The engine hood of a small site machine is 950 mm wide and hinged at its rear lower edge. This is its upright rear face. From the middle of that lower edge, a sloping panel meets it 220 mm up and leans forward from there by 105 mm in 215 mm of height, and the hood's sides start 40 mm further forward. Two hinges sit at ±300 mm, each with three M5 screws 36 mm apart, 18 mm up. A pull, 92 mm wide, covers the face from 158 mm up and is held by M5 screws at ±25 mm, 180 mm up. The air-cooled engine behind needs at least 150 cm² of opening here. People brush past the corners, and the hood is hosed down. 120 a year.

Cooling air, hinge loads and safe corners shape this face. It is DC01 sheet, 2 mm thick, laser cut flat. Both ends are then rolled to a 40 mm outside radius, which brings them round to the hood's sides without a sharp corner or a seam on it. The rolled ends rise with the sloping panel, so the two edges meet for welding.

Eighteen slots of 97 × 11 mm give about 187 cm². Webs of 12 to 13 mm between them keep the sheet stiff. The slots stay in the upper half, which leaves the strip above the hinges whole, where lifting loads enter. In the middle column the two upper slots are left out, because the pull covers that place and needs solid metal for its screws.

All screw holes are 5.5 mm, for M5. The hood is painted after welding, as bare DC01 would rust under the hose.

The part in build123d (millimetres):

```python
"""Hood back. x to the right, y forward, z up; the middle of the face's lower edge lies at (0, -305, 920)."""

from functools import cache
from math import hypot
from build123d import *

X = Vector(1, 0, 0)
Y = Vector(0, 1, 0)
SIDES = (1, -1)  # right, left
CUT = Mode.SUBTRACT
CLEAR = {3: 3.4, 4: 4.5, 5: 5.5, 6: 6.6, 8: 9, 10: 11, 12: 13.5, 14: 15.5, 16: 16.5, 20: 22}  # clearance holes
BODY_HALF = 475
BODY_REAR = -305
CORNER_R = 40
SPLIT_Z = 920
KNEE_Z = 1140
SHOULDER_Z = 1268
TOP_Z = 1355
TOP_HALF = 365
TOP_REAR = -200
SKIN_T = 2
SKIN_R = 3
HOOD_FRONT = 219
SLOT_H = 10
REAR_SLOT, REAR_SLOT_PITCH, REAR_ROW_PITCH = 97, 109, 24
HINGE_X = 300
HINGE_SCREWS = (-36, 0, 36)
HINGE_ROW = 18
PULL_Z = 1078
PULL_SCREWS = (-25, 25)
PULL_SCREW_Z = PULL_Z + 22


def outline(*corners):
    """A flat shape through (u, v) or (u, v, radius) corners."""
    if sum(a[0] * b[1] - b[0] * a[1] for a, b in zip(corners, corners[1:] + corners[:1])) < 0:
        corners = corners[::-1]
    with BuildSketch() as shape:
        Polygon(*[c[:2] for c in corners], align=None)
        for radius in sorted({c[2] for c in corners if len(c) > 2 and c[2]}):
            places = [c[:2] for c in corners if c[2:] == (radius,)]
            fillet([v for v in shape.vertices() if any(hypot(v.X - x, v.Y - y) < 1e-5 for x, y in places)], radius)
    return shape.sketch


def slots(places, height=SLOT_H):
    """Round-ended slots, each (u, v, length)."""
    with BuildSketch() as shape:
        for length in sorted({p[2] for p in places}):
            with Locations([p[:2] for p in places if p[2] == length]):
                SlotOverall(length, height)
    return shape.sketch


def boss(d, way, length, *starts, mode=Mode.ADD):
    """Round bars that run from each start along way."""
    with Locations([Location(Plane(start, z_dir=way)) for start in starts]):
        Cylinder(d / 2, length, align=(Align.CENTER, Align.CENTER, Align.MIN), mode=mode)


def holes(d, way, depth, *starts):
    boss(d, way, depth, *starts, mode=CUT)


BODY_SECTION = [(BODY_HALF, SPLIT_Z), (BODY_HALF, SHOULDER_Z), (TOP_HALF, TOP_Z), (-TOP_HALF, TOP_Z), (-BODY_HALF, SHOULDER_Z), (-BODY_HALF, SPLIT_Z)]
SLOPE = Plane((0, BODY_REAR, KNEE_Z), x_dir=X, z_dir=(0, KNEE_Z - TOP_Z, TOP_REAR - BODY_REAR))


@cache
def hood_skin():
    """The hood's outside as one solid; its panels are taken from the faces."""
    section = [(*c, 0 if c[1] == SPLIT_Z else SKIN_R + SKIN_T) for c in BODY_SECTION]
    plan = outline((-BODY_HALF, BODY_REAR, CORNER_R), (BODY_HALF, BODY_REAR, CORNER_R), (BODY_HALF, HOOD_FRONT), (-BODY_HALF, HOOD_FRONT))
    with BuildPart() as part:
        extrude(Plane.XZ.offset(-HOOD_FRONT) * outline(*section), HOOD_FRONT - BODY_REAR)
        extrude(Plane.XY.offset(SPLIT_Z) * plan, TOP_Z - SPLIT_Z, mode=Mode.INTERSECT)
        split(bisect_by=SLOPE, keep=Keep.BOTTOM)
    return part.part


def hood_faces(wanted):
    return [f for f in hood_skin().faces() if wanted(f.center(), f.normal_at())]


vent = [(k * REAR_SLOT_PITCH, 1112 - row * REAR_ROW_PITCH, REAR_SLOT) for k in range(-2, 3) for row in range(4) if k or row > 1]
with BuildPart() as part:
    for face in hood_faces(lambda at, normal: normal.Y < -0.5 and abs(normal.Z) < 0.01):
        thicken(face, -SKIN_T)
    extrude(Plane.XZ.offset(-BODY_REAR) * slots(vent, 11), -SKIN_T, mode=CUT)
    holes(CLEAR[5], Y, SKIN_T, *[(s * HINGE_X + x, BODY_REAR, SPLIT_Z + HINGE_ROW) for s in SIDES for x in HINGE_SCREWS], *[(x, BODY_REAR, PULL_SCREW_Z) for x in PULL_SCREWS])

result = part.part
```
